Lower half of the clamp that holds two folding blades on a drone's rotor; 240 a year.

From the rotor's axis: a 9.94 pilot, 2 high, centres it from below, and four M3 screws pass at radius 9, at 45° to the blades' line. The blades pivot 26 out on either side. Each root is 6 thick and 23 wide, with an eye that turns on an 8 mm bush, 6.7 long including a spring washer's gap. A 3 mm plate covers both. An M5 × 16 screw holds each bush from above, through that plate.

Each blade weighs 48 g, centred about 150 out, and spins at up to 6,300 rpm. For stowing, each must swing at least 90° either way.

At 6,300 rpm a blade pulls 0.048 × 0.15 × 660² = 3.1 kN. The base is a plate 76 × 26 with round ends, 6.5 thick. The cover plate keeps the pivot from tipping. Even with the whole pull in the base, the section at the pivot would see 23 MPa, so 6061 is ample.

The thickness suits the pivot screw: 16 − 3 − 6.7 leaves 6.3 mm of M5 thread in the 6.5.

A post, 24 across, rises 6.7 above the base and carries the cover plate, so the M3 screws clamp metal to metal and never pinch the blades. It clears the roots by 2.5 mm when they are flung out and lets each swing 115°.

Base and post are milled in one piece with the 10 mm centre bore, so both pivots are placed from the same centre and the rotor stays in balance.

The model, in CadQuery:

```python
"""Blade hub."""

import math
import cadquery as cq

CLEAR = {3: 3.4, 4: 4.5}
BELL_TOP = 53
PROP_SCREW_R, PROP_SCREW_ANGLES = 9, (45, 135, 225, 315)
SEAT_H = 4.5
SEAT_PILOT_D = 10
PIVOT_R, CLAMP_L, CLAMP_W, BLADE_HUB_T, POST_D = 26, 76, 26, 6.5, 24
ROOT_T = 6
WAVE_GAP = 0.7
BLADE_HUB_Z = BELL_TOP + SEAT_H
ROOT_Z = BLADE_HUB_Z + BLADE_HUB_T
CLAMP_Z = ROOT_Z + ROOT_T + WAVE_GAP


def polar(r, angle):
    return r * math.cos(math.radians(angle)), r * math.sin(math.radians(angle))


def post(d, z0, z1):
    return cq.Workplane("XY", origin=(0, 0, min(z0, z1))).circle(d / 2).extrude(abs(z1 - z0))


def prop_screw_points():
    return [polar(PROP_SCREW_R, a) for a in PROP_SCREW_ANGLES]


hub = (
    cq.Workplane("XY")
    .slot2D(CLAMP_L, CLAMP_W)
    .extrude(BLADE_HUB_T)
    .union(post(POST_D, 0, CLAMP_Z - BLADE_HUB_Z))
    .faces(">Z")
    .workplane(origin=(0, 0, 0))
    .pushPoints([(0, 0)])
    .hole(SEAT_PILOT_D)
    .pushPoints(prop_screw_points())
    .hole(CLEAR[3])
    .pushPoints([(PIVOT_R, 0), (-PIVOT_R, 0)])
    .hole(5)
)

result = hub
```
